Each of two small servo motors in a robot's forearm drives a toothed belt, and this part holds the motor and sets the belt's tension. Datum is the motor axis.

The motor has a Ø30 pilot, 2.5 mm high, and a 40 mm square flange, its corners rounded to Ø52.4 to pass the arm's window, with two Ø4.5 holes, diagonally opposite on a 46 mm circle; its screws come from the motor's side. The arm offers a flat recess, 98 × 56 mm with round ends, round a window 56 × 53 mm. Two M4 threads lie at ±34 mm along the recess.

The motor must shift at least 2.5 mm along that line. The belt pulley's hub starts 10 mm above the recess. Allow 100 N of belt pull. Volume: 800 a year, in a dry space behind a cover.

A flat plate is enough, so it is laser cut from 4 mm S235, drilled and tapped, tumbled and zinc plated. No bending is needed.

The outline is 93 × 55 mm with round ends, which leaves 5 mm of free length in the 98 mm recess. Two slots at ±34 mm are 4.5 mm wide and 7.5 mm long, so the motor can shift 3 mm. The belt goes on slack; then the plate is drawn back and clamped.

A Ø30.3 hole centres the motor's pilot, which stays below the plate's surface. Two M4 threads on the 46 mm circle take the motor screws. Four millimetres gives them nearly six turns of thread and, with M4 heads on top, stays within the 10 mm under the pulley. The 100 N belt pull is small against the friction of two tightened M4 screws.

The part in build123d (millimetres):

```python
"""Motor plate."""

import math
from collections import namedtuple
from build123d import *

CLEAR = {3: 3.4, 4: 4.5, 5: 5.5, 6: 6.6, 8: 9, 10: 11, 12: 13.5}
Motor = namedtuple("Motor", "side pilot pilot_h pcd screw angles flange frame length shaft shaft_l key sealed")
WRIST_MOTOR = Motor(40, 30, 2.5, 46, 4, (135, 315), 5, 78, 98, 8, 25, 0, False)
PLATE_W = 55
PLATE_SPAN = 68
PLATE_T = 4
PLATE_SLOT = 3


def ring(plane, pcd, angles, start=0):
    """Points on a bolt circle; angles is a count or a list."""
    angles = [start + 360 * k / angles for k in range(angles)] if isinstance(angles, int) else angles
    return [plane.from_local_coords((pcd / 2 * math.cos(math.radians(a)), pcd / 2 * math.sin(math.radians(a)), 0)) for a in angles]


def both(*sizes):
    return [way * size for size in sizes for way in (-1, 1)]


def outline(wheels, inset=0):
    """The face inside a taut line that runs anticlockwise round circles (u, v, radius); a negative radius is a hollow bend."""
    wheels = [(Vector(u, v), r - inset) for u, v, r in wheels]
    pairs = list(zip(wheels, wheels[1:] + wheels[:1]))
    normals = [math.atan2((b - a).Y, (b - a).X) - math.acos((r - s) / (b - a).length) for (a, r), (b, s) in pairs]
    rim = lambda centre, r, angle: centre + Vector(math.cos(angle), math.sin(angle)) * r
    edges = []
    for k, ((a, r), (b, s)) in enumerate(pairs):
        before, after = normals[k - 1], normals[k]
        turn = (after - before) % math.tau - (math.tau if r < 0 else 0)
        edges += [Edge.make_three_point_arc(rim(a, r, before), rim(a, r, before + turn / 2), rim(a, r, after)), Edge.make_line(rim(a, r, after), rim(b, s, after))]
    return Face(Wire(edges))


def motor_screws(motor, plane):
    return ring(plane, motor.pcd, motor.angles)


def motor_plate_face():
    slots = [outline([(u + du, 0, CLEAR[4] / 2) for du in both(PLATE_SLOT / 2)]) for u in both(PLATE_SPAN / 2)]
    return outline([(u, 0, PLATE_W / 2) for u in both((PLATE_SPAN - 30) / 2)]).cut(*slots)


PLATE_TURN = 90  # a wrist motor's socket looks along the arm, where its plug has room


def plate_threads(z):
    return motor_screws(WRIST_MOTOR, Plane.XY.offset(z).rotated((0, 0, PLATE_TURN)))


face = motor_plate_face()
thickness = PLATE_T
holes = [([(0, 0)], WRIST_MOTOR.pilot + 0.3), (plate_threads(0), WRIST_MOTOR.screw)]

with BuildPart() as sheet:
    with BuildSketch():
        add(face)
        for points, d in holes:
            with Locations(*[(p[0], p[1]) for p in map(tuple, points)]):
                Circle(d / 2, mode=Mode.SUBTRACT)
    extrude(amount=thickness)

result = sheet.part
```
